Front cover of a drone's sealed camera drum, removed to reach the sensors. Origin at the drum's centre, x left, y aft, z up.
- Outside: a ball of 66 mm radius, cut flat at x ±42. It meets the rear half at y −16.
- The rear half has a rebate 3.4 mm deep, from 1.2 to 4.4 mm inside the joint's edge, with a 2 mm foam gasket on its floor. The gasket wants about 30% squeeze.
- Four 2.9 mm tapping screws go into the rear half at x ±36, z ±40. Round each of them the rebate and the gasket widen into an ear of 4.7 mm radius.
- Four round windows, 1.5 mm thick, at (x, z): 35 mm at (2, −24), 26 mm at (−12, 19), 12 mm at (23, 33) and (23, 17).
- The lenses behind them end at y −46, −50, −42 and −42.
- Rain at 126 km/h; 120 a year.

The windows sit at three depths in a curved wall, which suits sintering: PA12, 1.6 mm thick, filled and painted.

Each window drops into a bore 0.2 mm wider than itself and is bonded to a ledge. The ledge stands 1.25 mm inside the glass's edge and is 1.5 mm thick, which leaves 0.5 mm to the lens. All four seats lie below the ball's surface, so the glass is shielded from knocks.

At the joint a spigot 2.0 mm long enters the rebate. When the rims meet, 3.4 − 2.0 = 1.4 mm is left for the gasket, a squeeze of 30%. The rims set it, and not the fitter's hand on the screws.

The screw heads sink into 6.2 mm pockets, with 5 mm of material under each head, spigot included. Bosses round the screws join the flange, so that the gasket is pressed there too.

The part in FreeCAD (millimetres):

```python
"""Drum front."""

import math
import FreeCAD as App
import Part
from FreeCAD import Vector

X = Vector(1, 0, 0)
Y = Vector(0, 1, 0)
SEAL_GAP = 1.4
BALL_R = 66
BALL_WALL = 1.6
DRUM_HALF = 42
DRUM_SEAM = -16
WINDOWS = [(2, -24, 35, -48), (-12, 19, 26, -52), (23, 33, 12, -44), (23, 17, 12, -44)]  # x, z, diameter, seat
SEAM_REBATE, SEAM_RIM, SEAM_LAND, DRUM_BOSS = 3.4, 1.2, 3.2, 9.4  # the front half's spigot presses a gasket into a rebate of the back half


def bore(shape, places, d, z0, z1):
    """Holes from z0 to z1 along -Y from each place. In a room they leave bosses."""
    for place in places:
        shape = shape.cut(Part.makeCylinder(d / 2, z1 - z0, place - Y * z0, -Y))
    return shape


DRUM_SEATS = [Vector(x, DRUM_SEAM - 3, z) for z in (-40, 40) for x in (-36, 36)]
REBATE_Y = DRUM_SEAM + SEAM_REBATE


def ball(r, x0, x1):
    """The slice of a sphere between x0 and x1."""
    return Part.makeSphere(r, Vector(0, 0, 0), X, math.degrees(math.asin(x0 / r)), math.degrees(math.asin(x1 / r)), 360)


def seam_ring(outer, inner, y0, y1):
    """A band between two insets of the seam's outline, with an ear round each screw."""
    def outline(inset):
        r = math.sqrt(BALL_R ** 2 - DRUM_SEAM ** 2) - inset
        half = DRUM_HALF - inset
        disc = Part.makeCylinder(r, y1 - y0, Vector(0, y0, 0), Y)
        return disc.common(Part.makeBox(2 * half, y1 - y0 + 2, 4 * BALL_R, Vector(-half, y0 - 1, -2 * BALL_R)))

    opening = outline(inner)
    for seat in DRUM_SEATS:
        x = seat.x + math.copysign(DRUM_BOSS / 2, seat.x)
        z = seat.z + math.copysign(DRUM_BOSS / 2, seat.z)
        ear = Part.makeBox(2 * DRUM_BOSS, y1 - y0, 2 * DRUM_BOSS, Vector(x - DRUM_BOSS, y0, z - DRUM_BOSS))
        corners = [e for e in ear.Edges if abs(e.Vertexes[0].Y - e.Vertexes[1].Y) > 0.01]
        opening = opening.cut(ear.makeFillet(DRUM_BOSS / 2, corners))
    return outline(outer).cut(opening)


SEAM_INSIDE = SEAM_RIM + SEAM_LAND


def drum_room(y0, y1):
    """Less a flange between y0 and y1."""
    flange = seam_ring(-2, SEAM_INSIDE, y0, y1)
    room = ball(BALL_R - BALL_WALL, BALL_WALL - DRUM_HALF, DRUM_HALF - BALL_WALL).cut(flange)
    return bore(room, DRUM_SEATS, DRUM_BOSS - 0.4, -16, 40)


lenses = [(Vector(x, seat, z), d) for x, z, d, seat in WINDOWS]
room = drum_room(DRUM_SEAM - 2, DRUM_SEAM + 1)
spigot = seam_ring(SEAM_RIM + 0.25, SEAM_INSIDE, DRUM_SEAM, REBATE_Y - SEAL_GAP)
for lens, d in lenses:
    room = bore(room, [lens], d + 2.8, -1.5, 30)

front = ball(BALL_R, -DRUM_HALF, DRUM_HALF).cut(room)
front = front.cut(Part.makeBox(400, 80 - DRUM_SEAM, 160, Vector(-200, DRUM_SEAM, -80)))
front = front.fuse(spigot).removeSplitter()
for lens, d in lenses:
    front = bore(front, [lens], d + 0.2, 0, 30)
    front = bore(front, [lens], d - 2.5, -2, 1)
front = bore(front, DRUM_SEATS, 3.2, -6, 1)
front = bore(front, DRUM_SEATS, 6.2, 0, 40)

result = front.removeSplitter()
Part.show(result)
```
